A camera pod hangs on each end of a robot's tilt shaft. This plate joins pod and shaft, and limits the tilt. The same piece must serve both sides.

Datum: the plate's inner face and the shaft's axis.
- Shaft: 20 mm, ending 18.35 mm outward. A flat on top, centred at 12.35 mm, takes an M5 set screw.
- The head's side lies 2 mm inward. A 6 mm stop pin stands out of it and reaches 3.5 mm past the datum face, 40 mm from the axis and 22.5 degrees behind upright.
- Travel: 47 degrees down to 92 up. Allow 10 N m by hand against the stop.
- The pod's shell slips over the plate, 122 × 110 mm inside. M3 screws enter from above and below, 36 mm ahead of and behind the axis, 3.2 mm from the datum.
- Foam tape seals on the outer face's rim.
- A camera shelf needs two M4 threads, 14 mm to each side and 42 mm below the axis.

Make 100 a year.

The plate needs a true bore, a long hub and a blind curved slot, all placed from one centre. Milling it from one piece of 6061 does that, and a welded or screwed hub would lose squareness.

The plate is 121.6 × 109.6 mm, 0.2 mm smaller all round than the shell. At 6.35 mm thick it has room for M3 threads in its top and bottom edges, 7 mm deep. A 36 mm hub rises 12 mm further, to the shaft's end, and holds the M5 set screw over the flat.

The stop slot runs on a 40 mm radius, 6.35 mm wide and 4 mm deep, so the pin clears its floor by 0.5 mm. Its centre line sweeps 69.25 degrees to each side of upright. With the pin's play that gives 139 degrees of travel. The slot is symmetrical, so one piece fits either side.

At 10 N m the pin presses with 250 N on 6 × 3.5 mm, or 12 MPa. The slot is blind, so it lets no water into the pod. The bore and the two M4 threads do run through: the shaft needs a smear of non-setting sealant in the bore, and the shelf's screws need threadlocker.

The part in build123d (millimetres):

```python
"""Pod plate."""

import math
from build123d import *

def four(a, b, x=0, y=0):
    """The corners of a rectangle, a and b to each side of its middle."""
    return [(x + i * a, y + j * b) for i in (1, -1) for j in (-1, 1)]


def both(points):
    """Each point and its mirror image across x = 0."""
    return [(side * x, y) for side in SIDES for x, y in points]


SIDES = (1, -1)  # the robot's left, its right
UP = (Align.CENTER, Align.CENTER, Align.MIN)
DOWN = (Align.CENTER, Align.CENTER, Align.MAX)
PITCH = {3: 0.5, 4: 0.7, 5: 0.8, 6: 1, 8: 1.25}  # ISO metric coarse
STOP_PIN = (6, 14)
PRINT_WALL = 3
BLOCK = (124, 130)
POD_ROOT = (128, 116)
POD_R = 6
SHAFT_D = 20
TILT_RANGE = (-47, 92)
STOP_R = 40
STOP_SLOT = (6.35, 4)
SHIM, POD_PLATE_T, POD_BOSS = (26, 2), 6.35, (36, 12)
POD_PLATE_X = BLOCK[0] / 2 + SHIM[1]
SHAFT_HALF = POD_PLATE_X + POD_PLATE_T + POD_BOSS[1]
CAMERA_SCREW_Y = 14
SHELF_SCREW_Z = -42


def spot(at, way, across=None):
    """A place whose z axis points along way."""
    return Plane(origin=at, x_dir=across, z_dir=way).location


def bore(diameter, depth):
    """A hole down from each current location."""
    Cylinder(diameter / 2, depth, align=DOWN, mode=Mode.SUBTRACT)


def tapped(size, depth):
    """A blind thread, drilled three pitches deeper."""
    bore(size, depth)
    bore(size - PITCH[size], depth + 3 * PITCH[size])


def rounded(points, radius=0):
    """A face through (u, v) or (u, v, radius) corners."""
    corners = [(*p, radius)[:3] for p in points]
    turn = sum(a[0] * b[1] - b[0] * a[1] for a, b in zip(corners, corners[1:] + corners[:1]))
    with BuildSketch(mode=Mode.PRIVATE) as shape:
        Polygon(*[c[:2] for c in (corners if turn > 0 else corners[::-1])], align=None)
        for u, v, r in corners:
            if r:
                fillet(shape.vertices().sort_by_distance((u, v, 0))[0], r)
    return shape.sketch


def slab(width, front, back, radius):
    """A rounded rectangle, centred in x, from front to back."""
    return rounded([(width / 2, front), (width / 2, back), (-width / 2, back), (-width / 2, front)], radius)


POD_SCREW_Y = 36


def pierce(thickness, *rows):
    """Rows of (diameter, places on a face of the sheet)."""
    for diameter, places in rows:
        with Locations(*places):
            bore(diameter, thickness)


def at_height(points, z, down=False):
    return [Pos(x, y, z) * Rot(X=180 * down) for x, y in points]


STOP_SWEEP = (TILT_RANGE[1] - TILT_RANGE[0]) / 2 - math.degrees((STOP_SLOT[0] - STOP_PIN[0]) / 2 / STOP_R)  # of the slot, to each side
POD_SET = SHAFT_HALF - POD_BOSS[1] / 2
POD_PLATE = [size - 2 * PRINT_WALL - 0.4 for size in POD_ROOT]


def pod_plate_outline():
    return slab(POD_PLATE[0], -POD_PLATE[1] / 2, POD_PLATE[1] / 2, POD_R - PRINT_WALL)


def stop_slot():
    with BuildSketch(mode=Mode.PRIVATE) as slot:
        SlotArc(CenterArc((0, 0), STOP_R, 90 - STOP_SWEEP, 2 * STOP_SWEEP), STOP_SLOT[0])
    return slot.sketch


with BuildPart() as pod:
    extrude(pod_plate_outline(), POD_PLATE_T)
    Cylinder(POD_BOSS[0] / 2, POD_PLATE_T + POD_BOSS[1], align=UP)
    Cylinder(SHAFT_D / 2, 50, mode=Mode.SUBTRACT)
    extrude(stop_slot(), STOP_SLOT[1], dir=(0, 0, 1), mode=Mode.SUBTRACT)
    pierce(POD_PLATE_T, (4, at_height(both([(CAMERA_SCREW_Y, SHELF_SCREW_Z)]), POD_PLATE_T)))
    with Locations(spot((0, POD_BOSS[0] / 2, POD_SET - POD_PLATE_X), (0, 1, 0))):
        bore(5, POD_BOSS[0] / 2)
    with Locations(*[spot((x, y, POD_PLATE_T / 2), (0, y, 0)) for x, y in four(POD_SCREW_Y, POD_PLATE[1] / 2)]):
        tapped(3, 7)

result = pod.part
```
